- Grips a busway flange from behind to hold a switch box overhead. This hand, 6,000 a year, has the box on its left, seen from the front with outboard downwards.
- Datums: the clamp screw's axis, 11 mm outside the box's end wall, and the box's seating face. "Outboard" is away from the box's centre line, along the end wall.
- Flange: gripped 28 mm outboard of the screw, 22 mm behind the seating face.
- Housing: a 2 mm plate whose rear face is 4 mm in front of the seating face. The hook bears on it 14 mm inboard of the screw, where it has a slot 6.5 x 4 mm.
- Screw: captive M5, turned from the front to 2 N m, pulling 2,000 N. The hook must not turn with it.
- Slackened 7 mm, the hook must come free and swing 75 degrees in under the box, then reach at most 18 mm outboard.
- Pull on this hook: up to 160 N.

The fitter can only reach the screw from the front, so the hook works as a strap clamp. Its heel bears on the housing, the screw pulls between, and the toe presses the flange with 2,000 x 14 / 42 = 670 N, against 160 N of pull.

A 6 mm wide tongue on the heel enters the housing's slot and stops the hook turning. It is 5 mm high, so 7 mm of slack frees it by 2 mm. Swung in, the hook reaches about 9 mm outboard.

It is laser cut from 3 mm S355 and folded three times, with a 15 mm wide toe. The arm is 27 mm wide at the screw, with a 7 mm hole for a weld nut's collar. Bending there is 670 x 28 = 18,800 N mm. Fully yielded, the section carries 355 x 20 x 3² / 4 = 16,000 N mm, and the welded nut must carry the rest. So the hook beds in on first tightening, which needs a test. Sheet of 2 mm would carry only 7,100. Zinc follows welding.

The model, in FreeCAD:

```python
"""Right clamp hook, about the clamp screw's axis. The box lies toward -x, outboard is -y, the front is +z, and the seating face is z = 25."""

import FreeCAD as App
import Part
from FreeCAD import Vector

M5_COLLAR = 7
HOUSING_Z = 29
HOOK_T = 3
HOOK_Z = 21
HEEL = 14
TONGUE = (6, 5)


def bent(outline, bends, width):
    """Sheet of a sharp (y, z) outline, width wide about x = 0, with its bends (y, z, radius) rounded."""
    points = [Vector(-width / 2, y, z) for y, z in outline]
    sheet = Part.Face(Part.makePolygon(points + points[:1])).extrude(Vector(width, 0, 0))
    for y, z, r in bends:
        corner = Vector(0, y, z)
        edges = [e for e in sheet.Edges if e.CenterOfMass.distanceToPoint(corner) < 1e-3]
        sheet = sheet.makeFillet(r, edges)
    return sheet


hand = 1

wide, high = TONGUE
half = HOOK_T / 2
under = HOOK_Z - HOOK_T

outline = [
    (HEEL + half, HOUSING_Z), (HEEL + half, under), (-20 + half, under), (-20 + half, 0), (-33, 0),
    (-33, HOOK_T), (-20 - half, HOOK_T), (-20 - half, HOOK_Z), (HEEL - half, HOOK_Z), (HEEL - half, HOUSING_Z),
]
bends = [
    (HEEL - half, HOOK_Z, HOOK_T), (HEEL + half, under, 2 * HOOK_T),
    (-20 + half, under, HOOK_T), (-20 - half, HOOK_Z, 2 * HOOK_T),
    (-20 - half, HOOK_T, 4), (-20 + half, 0, 4 + HOOK_T),
]
hook = bent(outline, bends, 40)

plan = [(-20, -34), (-5, -34), (-5, -15), (2, -15), (7, -10), (7, 7), (5.5, 9), (5.5, 20), (-5.5, 20), (-5.5, 9), (-20, 9)]
points = [Vector(hand * x, y, 0) for x, y in plan]
hook = hook.common(Part.Face(Part.makePolygon(points + points[:1])).extrude(Vector(0, 0, HOUSING_Z)))

top = HOUSING_Z + high
tongue = [
    (-wide / 2, HOUSING_Z), (wide / 2, HOUSING_Z), (wide / 2, top - 1.5),
    (wide / 2 - 1.5, top), (-wide / 2 + 1.5, top), (-wide / 2, top - 1.5),
]
points = [Vector(x, HEEL - half, z) for x, z in tongue]
hook = hook.fuse(Part.Face(Part.makePolygon(points + points[:1])).extrude(Vector(0, HOOK_T, 0)))

hook = hook.cut(Part.makeCylinder(M5_COLLAR / 2, HOUSING_Z))

result = hook.removeSplitter()
Part.show(result)
```
